Design the driven roller of a small reversible conveyor. All positions are from the belt's middle line.

A flat belt, 90 mm wide, runs over it. The roller's axis is 12.5 mm below the bed on which the belt slides, and its surface must come level with that bed. Rails stand on both sides, with inner faces at 47.5 mm and outer faces at 72.5 mm, and have 17 mm holes for the roller's ends. A 688 bearing (8 × 16 × 5 mm) sits on each end from 73.5 to 78.5 mm, in a plate that ends at 82.5 mm. Bearings go on before the roller is fitted.

At one end a coupling with an 8 mm bore starts at 87 mm and takes the shaft up to 100 mm. Its M4 set screw is at 92 mm. The drive gives 2.9 N m, 4 N m at peak, at 40 r/min. The belt must keep to its middle.

One piece, turned from 303 bar, keeps drum and journals true to each other. 303 cuts freely and needs no coating under the belt.

The drum is 25 mm across, to meet the bed, and 93 mm long, which leaves 1 mm to each rail. Its last 20 mm at each end taper by 0.2 mm in radius. This crown draws the belt back to the middle in both directions.

A 10 mm neck passes each rail, and its shoulder at 73.5 mm locates the bearing. The seat is 8.008 mm for a light press. Beyond it the shaft drops to 7.98 mm, so the bearing slides on freely until it reaches its seat.

The drive end runs to 100 mm, with a flat 0.5 mm deep over its last 12 mm for the set screw. At the 4 N m peak the 8 mm shaft sees 16 × 4,000/(π × 8³) = 40 MPa in shear, slightly more at the flat.

The part in build123d (millimetres):

```python
"""Head roller."""

from collections import namedtuple
from functools import cache
from build123d import *

Series = namedtuple("Series", "cell mouth recess cavity shoulder floor core thread")
SERIES_25 = Series(cell=25, mouth=6.2, recess=8.4, cavity=13, shoulder=4.3, floor=8, core=4.2, thread=5)
POST = SERIES_25.cell
RAIL_Y = 60
RAIL_OUT = RAIL_Y + POST / 2
ROLLER_D = 25
ROLLER_L = 93
ROLLER_NECK = 10
JOURNAL_D = 8
CROWN = 0.2
CROWN_L = 20
DRIVE_END, JOURNAL_FLAT, JOURNAL_FLAT_L = 100, 3.5, 12
BEARING_W = 5
BEARING_GRIP = 0.008
PLATE_T = 10
CUT = Mode.SUBTRACT


def block(x0, x1, y0, y1, z0, z1, mode=Mode.ADD):
    with Locations(((x0 + x1) / 2, (y0 + y1) / 2, (z0 + z1) / 2)):
        Box(abs(x1 - x0), abs(y1 - y0), abs(z1 - z0), mode=mode)


def turned(*corners, mode=Mode.ADD):
    """A body of revolution about z from (radius, z) corners."""
    with BuildSketch(Plane.XZ) as outline:
        Polygon(*corners, align=None)
    revolve(outline.sketch, Axis.Z, mode=mode)


JOURNAL_END = RAIL_OUT + PLATE_T
NECK_END = RAIL_OUT + 1


def roller_end(end, crown):
    """Half a roller from its middle outward: drum, neck through the rail, journal for a 688 bearing, and an end that the bearing slips over."""
    drum, neck, seat_end = ROLLER_D / 2, ROLLER_NECK / 2, NECK_END + BEARING_W
    journal, relieved = (JOURNAL_D + BEARING_GRIP) / 2, JOURNAL_D / 2 - 0.01
    rim = [(drum, ROLLER_L / 2 - CROWN_L), (drum - crown, ROLLER_L / 2 - 0.5)] if crown else [(drum, ROLLER_L / 2 - 0.5)]
    return [*rim, (drum - crown - 0.5, ROLLER_L / 2), (neck, ROLLER_L / 2), (neck, NECK_END), (journal, NECK_END), (journal, seat_end),
            (relieved, seat_end + 0.5), (relieved, end - 0.5), (relieved - 0.5, end)]


@cache
def make_head_roller():
    with BuildPart() as part:
        turned((0, -JOURNAL_END), *((r, -z) for r, z in reversed(roller_end(JOURNAL_END, CROWN))), *roller_end(DRIVE_END, CROWN), (0, DRIVE_END))
        block(JOURNAL_FLAT, JOURNAL_D, -JOURNAL_D, JOURNAL_D, DRIVE_END - JOURNAL_FLAT_L, DRIVE_END, CUT)
    return part.part


result = make_head_roller()
```
